- Number needed: 20 a year.
- Purpose: the left support of a camera head's tilt axis, and the end stop in both directions.
- Datum: the tilt axis; x to the rear, y up.
- Platform below: top face at y = -21, with M3 screws from underneath at x = -3 and 13.
- On the axis: a flanged 688 bearing, 16 mm outside.
- On the inner face: a 1 N m friction unit, with M3 screws at x = ±14.
- Camera bar above: it swings about the axis and has two rubber pads 10 mm across. With the head level, the pads' lower faces are at y = 20, at x = -30 and x = 19.
- Motion: 30 degrees down and 60 up. The stops meet 1 degree beyond each end.
- Load: 7 N m from the tilt drive; rain.

The ear already stands under the swinging bar, so its own edges can be the stops and no extra pieces are needed.

Both pads move in a plane 20 mm from the axis. I therefore cut two slopes, each 20 mm from the axis and parallel to the bar as it lies at 31 degrees down and 61 up. Each pad lands flat on its slope. At 7 N m the front pad presses with 7 / 0.030 = 233 N, and the rear one with 7 / 0.019 = 368 N.

A laser cuts this outline from 6.35 mm 6061-T6 at no extra cost. The bearing's hole is then reamed to N7, and the piece is anodised with that hole plugged, as the layer would narrow it by about 0.01 mm. The thickness holds the 5 mm bearing, and leaves 1.7 mm of metal each side of the M3 threads in the foot.

Between the slopes the top is cut down to 14 mm above the axis, which leaves 6 mm over the bearing. The friction unit screws into two threads beside it.

The part in CadQuery (millimetres):

```python
"""Stop ear. The left ear: its two slopes meet the camera bar's pads just beyond the ends of the tilt range."""

import math
import cadquery as cq

T30 = 3.04
T63 = 6.35
TAP_DRILL = {3: 2.5, 4: 3.3, 5: 4.2, 6: 5, 8: 6.8, 10: 8.5, 14: 12.5}
PITCH = {3: 0.5, 4: 0.7, 5: 0.8, 6: 1, 8: 1.25, 10: 1.5, 12: 1.75, 14: 1.5}  # M14 is fine
B688 = (8, 16, 5)
PLATFORM_Z = 759
TILT_Z = 783
EAR_SCREW_YS = (-3, 13)
TILT_RANGE = (-30, 60)
TILT_OVERRUN = 1
STOP_PAD = (10, 3)
FRICTION_SCREWS = ((-14, 0), (14, 0))
BAR_UP = 23


def polar(radius, angle, centre=(0, 0)):
    return centre[0] + radius * math.cos(math.radians(angle)), centre[1] + radius * math.sin(math.radians(angle))


def plate(corners, thickness):
    """A plate through corners (x, y) or (x, y, radius)."""
    body = cq.Workplane("XY").polyline([c[:2] for c in corners]).close().extrude(thickness)
    for x, y, *radius in corners:
        if radius:
            body = body.edges(cq.selectors.NearestToPointSelector((x, y, thickness / 2))).fillet(radius[0])
    return body


def tapped(places, size, depth):
    """Blind threads going in from the workplane, with the drilled hole going three pitches further."""
    threads = places.circle(size / 2).extrude(-depth)
    drilled = places.circle(TAP_DRILL[size] / 2).extrude(-depth - 3 * PITCH[size], combine=False)
    return threads.union(drilled)


EAR_BASE = PLATFORM_Z + T30 - TILT_Z
EAR_SEAT = B688[1] - 0.01  # N7

reach = BAR_UP - STOP_PAD[1]
down, up = 90 - TILT_RANGE[0] + TILT_OVERRUN, 90 - TILT_RANGE[1] - TILT_OVERRUN  # where the slopes face
front, rear = [polar(length, way + s * 90, polar(reach, way)) for length, way, s in ((36, down, 1), (25, up, -1))]

ear = plate(
    [
        (-37, EAR_BASE),
        (rear[0], EAR_BASE, 2),
        (*rear, 2),
        (*polar(8, up - 90, polar(reach, up)), 4),
        (8, 14, 6),
        (-8, 14, 6),
        (*polar(14, down + 90, polar(reach, down)), 4),
        (*front, 2),
    ],
    T63,
)
ear = ear.cut(cq.Workplane("XY").circle(EAR_SEAT / 2).extrude(T63))
ear = ear.cut(cq.Workplane("XY").pushPoints(FRICTION_SCREWS).circle(3 / 2).extrude(T63))

# in this part y is up, so the screws enter from below, through the foot
for y in EAR_SCREW_YS:
    ear = ear.cut(tapped(cq.Workplane("XZ", origin=(y, EAR_BASE, T63 / 2)), 3, 7))

result = ear
```
